The body of an angle stop valve takes drinking water from a wall pipe to a hose at a right angle, at 8 bar (16 bar proof) and 5 to 75 °C; 100,000 are needed a year. Measured from the wall, it screws onto a 1/2 inch taper nipple 13 mm long that ends against a 22 x 14 x 3 mm rubber washer, carries a sliding flange of 26.8 mm bore on a 25 x 1 mm O-ring over its first 5 mm, and offers a male G1/2 outlet with a flat end, centred at 35 mm. On the wall axis it takes a cartridge: a 16 mm seal ring and a 12 mm support ring on a seat at 30, an 18.3 mm barrel up to 45.5 that releases water sideways, a G1/2 thread up to 53.7, an 18 x 2 mm O-ring in an 18.4 mm groove, and a 24 mm shoulder that stops at 56.5, where a handle skirt of 28 mm bore overlaps by 1 mm.

A branched pressure part at this volume suits hot-forged brass CW617N, turned at its three ports, then polished and plated. Round sections about two axes in one plane release from simple dies, and a 2.5 mm blend joins the neck to the barrel.

The chamber is 23.5 mm across, leaving 2.6 mm round the barrel for water from any side and a run-out for the thread. With 31.5 mm outside, its wall is 4 mm. The outlet bore is 14.5 mm, which keeps 2.1 mm under the thread and leaves a flat land for the hose washer; a 9 mm throat leads into it.

The seat hole is 11 mm, so the 12 mm support cannot drop through. The 21.6 mm gland squeezes the shell O-ring by (2 − 1.6)/2 = 20%. A 25.2 mm groove does the same for the flange ring. Behind the inlet thread, a 21.7 mm relief holds the washer tight on a flat floor at 16 mm.

CAD program (FreeCAD, mm):

```python
"""Body."""

import math
import FreeCAD as App
import Part
from FreeCAD import Vector

G_D, G_PITCH, G_DEPTH, G_ANGLE, G_ROOT = 20.955, 1.814, 1.162, 55, 0.3
G_CREST = 20.7  # the outlet's flat crests, truncated to pass a ring gauge after plating
FLANGE_H = 5
BODY_D, BODY_END, BODY_R = 31.5, 54, 1
SPIGOT_D = 26
MOUTH_Z = 56.5
OUTLET_Z, OUTLET_H, OUTLET_THREAD, OUTLET_BORE = 35, 37, 9.5, 14.5
NECK_D, NECK_BLEND, RUN_OUT, LEAD = 22, 2.5, 1, 1.2
OUTLET_DEPTH, THROAT_D = 18, 9
INLET_D, INLET_THREAD, INLET_DEPTH, RELIEF_D = 26.6, 12, 16, 21.7  # socket for the 1/2 inch wall nipple
GRIP_ROOT = 25.2
GRIP_Z = 1.4
GRIP_W = 1.4
SEAT_Z, SEAT_D = 30, 11
CHAMBER_D, CHAMBER_L = 23.5, 15
GLAND_D, GLAND_L = 21.6, 3  # bore for the shell O-ring
RING_LEAD = 0.9  # lead-in for the shell O-ring: so long, and so much wider than the bore
EASE = 0.4  # chamfers
OUTLET_FOOT = OUTLET_H - OUTLET_THREAD
TURNS = math.ceil(OUTLET_THREAD / G_PITCH)
OUTLET = App.Placement(Vector(0, 0, OUTLET_Z), App.Rotation(Vector(1, 1, 1), 120))  # local Z along X, local X along Y


def section(points):
    """A half section through (r, z) points."""
    return Part.makePolygon([Vector(x, 0, z) for x, z in points + points[:1]])


def turned(points):
    """A half section through (r, z) points, revolved about Z."""
    return Part.Face(section(points)).revolve(Vector(0, 0, 0), Vector(0, 0, 1), 360)


def thread_groove():
    """One turn of the G1/2 groove, rising from z = 0."""
    root, height = G_D / 2 - G_DEPTH, G_DEPTH + 0.2
    mouth = G_ROOT / 2 + height * math.tan(math.radians(G_ANGLE / 2))
    helix = Part.Wire(Part.makeHelix(G_PITCH, G_PITCH, root))
    profile = section([(root, -G_ROOT / 2), (root + height, -mouth), (root + height, mouth),
                       (root, G_ROOT / 2)])
    return helix.makePipeShell([profile], True, True)


r, spigot, thread, neck, chamber, gland = (d / 2 for d in (BODY_D, SPIGOT_D, G_D, NECK_D, CHAMBER_D, GLAND_D))
inlet, grip, relief, crest = (d / 2 for d in (INLET_D, GRIP_ROOT, RELIEF_D, G_CREST))
near, far = GRIP_Z - GRIP_W / 2, GRIP_Z + GRIP_W / 2

# Barrel, with a grooved spigot for the flange and a plain one that reaches into the handle
body = turned([(0, 0), (inlet - EASE, 0), (inlet, EASE), (inlet, near), (grip, near), (grip, far), (inlet, far),
               (inlet, FLANGE_H), (r, FLANGE_H), (r, BODY_END), (spigot, BODY_END), (spigot, MOUTH_Z - EASE),
               (spigot - EASE, MOUTH_Z), (0, MOUTH_Z)])
rims = [e for e in body.Edges if isinstance(e.Curve, Part.Circle) and abs(e.Curve.Radius - r) < 1e-6]
body = body.makeFillet(BODY_R, rims)

# Outlet branch, male G1/2 with a flat end for the hose washer
outlet = turned([(0, 0), (neck, 0), (neck, OUTLET_FOOT - RUN_OUT), (crest, OUTLET_FOOT), (crest, OUTLET_H - LEAD),
                 (crest - LEAD, OUTLET_H), (0, OUTLET_H)])
outlet.Placement = OUTLET
body = body.fuse(outlet)
joint = App.BoundBox(0, -neck - 1, OUTLET_Z - neck - 1, r + 1, neck + 1, OUTLET_Z + neck + 1)
body = body.makeFillet(NECK_BLEND, [e for e in body.Edges if joint.isInside(e.BoundBox)])
groove = thread_groove()
for turn in range(TURNS):
    groove.Placement = OUTLET * App.Placement(Vector(0, 0, OUTLET_FOOT + (turn + 0.5) * G_PITCH), App.Rotation())
    body = body.cut(groove)

# Inlet socket with a flat floor for its washer, seat, ring chamber, cartridge thread and O-ring bore
body = body.cut(
    turned([(0, 0), (thread, 0), (thread, INLET_THREAD), (relief, INLET_THREAD), (relief, INLET_DEPTH),
            (SEAT_D / 2, INLET_DEPTH), (SEAT_D / 2, SEAT_Z), (chamber, SEAT_Z), (chamber, SEAT_Z + CHAMBER_L),
            (thread, SEAT_Z + CHAMBER_L), (thread, MOUTH_Z - GLAND_L), (gland, MOUTH_Z - GLAND_L),
            (gland, MOUTH_Z - RING_LEAD), (gland + RING_LEAD / 2, MOUTH_Z), (0, MOUTH_Z)])
)
body = body.cut(Part.makeCylinder(THROAT_D / 2, OUTLET_H, Vector(0, 0, OUTLET_Z), Vector(1, 0, 0)))
body = body.cut(Part.makeCylinder(OUTLET_BORE / 2, OUTLET_DEPTH, Vector(OUTLET_H - OUTLET_DEPTH, 0, OUTLET_Z),
                                  Vector(1, 0, 0)))

result = body
Part.show(result)
```
